- Purpose: upper wall of an oil-filled capsule that turns the oil's growth into a small, even stroke.
- Datum: capsule axis, and the middle plane of the oil gap.
- Lower wall: a thin cup, skirt 19.8 mm outside, ending 2 mm below datum. Its flat top lies 0.075 mm below datum, with two rings sunk 0.15 mm at radii 4.7 and 7.3 mm.
- Stud above: 6 mm across, 1 mm oil bore, joined oil-tight to this part.
- Motion: the centre moves against the rim by about 0.22 mm one way and 0.06 mm the other.
- Pressure: up to 2 bar of silicone oil.
- Keep the oil volume small, because oil here causes reading errors.
- A fixed finger leaves 0.7 mm of height above datum near radius 9 mm.
- Yearly need: 300,000.

The wall must bend easily for years and still seal, so I take 0.1 mm stainless 304 foil, ordered hard-rolled, and draw it to a shallow cup. Stainless welds cleanly to the stud and the lower cup.

Two rings, 0.15 mm deep at radii 4.7 and 7.3 mm, let it flex. They follow those of the lower wall, so the oil gap stays at 0.15 mm and little oil sits here. The middle is flat to a radius of 3.6 mm, which seats the 6 mm stud. A 2 mm hole feeds the stud's oil bore and leaves a ring 2 mm wide for the weld.

The rim turns down into a skirt, 20 mm outside, that slides over the lower cup and ends level with it. The edge weld therefore lies 2 mm below the flexing corner. I estimate 350 MPa at rings and corner but only 70 MPa at the weld. The corner has a 0.7 mm inside radius.

The model, in CadQuery:

```python
"""Upper membrane."""

import math

import cadquery as cq

CAPSULE_D = 20
SKIRT = 2
FOIL = 0.1
FOIL_LIFT = 0.125
FOIL_BEND = 0.7
FOIL_HOLE = 2
WAVES = [(0, 0), (3.6, 0), (4.7, -0.15), (6, 0), (7.3, -0.15), (8.6, 0)]  # radius and height


def sheet_section(points, thickness, radius):
    """The section of bent sheet whose middle runs through the points."""
    section = cq.Workplane("XZ").moveTo(*points[0])
    # out along one face of the sheet, back along the other
    for path in (points, points[::-1]):
        path = [cq.Vector(x, y) for x, y in path]
        runs = [(b - a).normalized() for a, b in zip(path, path[1:])]
        sides = [cq.Vector(-run.y, run.x) * (thickness / 2) for run in runs]
        start = path[0] + sides[0]
        end = path[-1] + sides[-1]

        section = section.lineTo(start.x, start.y)
        for i, corner in enumerate(path[1:-1]):
            setback = (radius + thickness / 2) * math.tan(runs[i].getAngle(runs[i + 1]) / 2)
            a = corner - runs[i] * setback + sides[i]
            b = corner + runs[i + 1] * setback + sides[i + 1]
            section = section.lineTo(a.x, a.y).tangentArcPoint((b.x, b.y), relative=False)
        section = section.lineTo(end.x, end.y)
    return section.close()


def membrane_rings(side):
    """The membranes are nested cups, welded at the edge of their skirts: the waves and the corner flex with 350 MPa, the weld sees 70."""
    skirt = CAPSULE_D / 2 - FOIL + side * FOIL / 2
    return [(r, z + side * FOIL_LIFT) for r, z in WAVES] + [(skirt, side * FOIL_LIFT), (skirt, -SKIRT)]


points = membrane_rings(1)
thickness = FOIL
radius = FOIL_BEND
hole = FOIL_HOLE

piece = sheet_section(points, thickness, radius).revolve(360, (0, 0), (0, 1))
piece = piece.cut(cq.Workplane("XY").circle(hole / 2).extrude(SKIRT, both=True))

result = piece
```
